Each of the four lamps in a camera pod shines through a polished glass rod, 6 mm across and 6 long, fitted from behind. I need the part that keeps the rod in and closes the space for its O-ring.

From the bezel's back face, going forward: M9 x 0.5 thread to 4 mm, then a bore of 8.5 to 6.5, then the rod's own hole, which ends against a front lip at 7.3. The rod occupies 1.3 to 7.3. The O-ring, 1.5 mm cord, lies round it and needs the space from 4.5 to 6.5.

An LED board covers the back face and must not be touched. Keep an opening of at least 5 mm for the light. Outside is water at up to 10 m. Four per pod makes 600 a year.

One small turned ring does both jobs. Its front is a sleeve that reaches to 4.5 mm and forms the back wall of the O-ring's space. Its back has a lip with a 5.2 mm opening, which stops the rod at 1.3 mm and lets the light through.

Between them the bore is 6.1 mm, so the rod slides in freely and is steadied over half its length. The sleeve is 8.4 mm outside, to pass the 8.5 mm bore beyond the thread.

The load is tiny: water pushes on the rod and on the O-ring round it, together 8.5 mm across, which gives 57 mm² x 0.1 = 5.7 N. Aluminium 6061 is ample, and black anodising keeps stray light down. The M9 x 0.5 thread runs from 0.3 to 3.2 mm.

The ring starts 0.3 mm below the back face, clear of the LED board. A driver's slot, 1 mm wide and 0.5 deep, crosses the lip, since there is no room for a head.

The part in CadQuery (millimetres):

```python
"""Lamp ring. z = 0 on the bezel's back. Its lip keeps the glass in, and is slotted for a driver."""

import cadquery as cq

GROOVE_W = 2
LAMP_HOLE = 5.2
LAMP_GLASS, LAMP_GLASS_AT = (6, 6), 1.3  # a glass rod, put in from behind against a lip
LAMP_THREAD, LAMP_RING_AT, LAMP_THREAD_TO, LAMP_SEAL = (9, 0.5), 0.3, 3.2, 5.5  # a screwed ring holds the rod and shuts its O-ring's groove


def half_section(*corners):
    """The half section of a round piece. A corner is (diameter, z)."""
    return cq.Workplane("XZ").polyline([(d / 2, z) for d, z in corners]).close()


(thread, pitch), bore, nose = LAMP_THREAD, LAMP_GLASS[0] + 0.1, LAMP_SEAL - GROOVE_W / 2
ring = half_section(
    (LAMP_HOLE, LAMP_RING_AT),
    (thread, LAMP_RING_AT),
    (thread, LAMP_THREAD_TO - 0.3),
    (thread - pitch - 0.1, LAMP_THREAD_TO),
    (thread - pitch - 0.1, nose),
    (bore, nose),
    (bore, LAMP_GLASS_AT),
    (LAMP_HOLE, LAMP_GLASS_AT),
).revolve(360, (0, 0), (0, 1))
ring = ring.cut(cq.Workplane("XY", origin=(0, 0, LAMP_RING_AT)).box(2 * thread, 1, 1))

result = ring
```
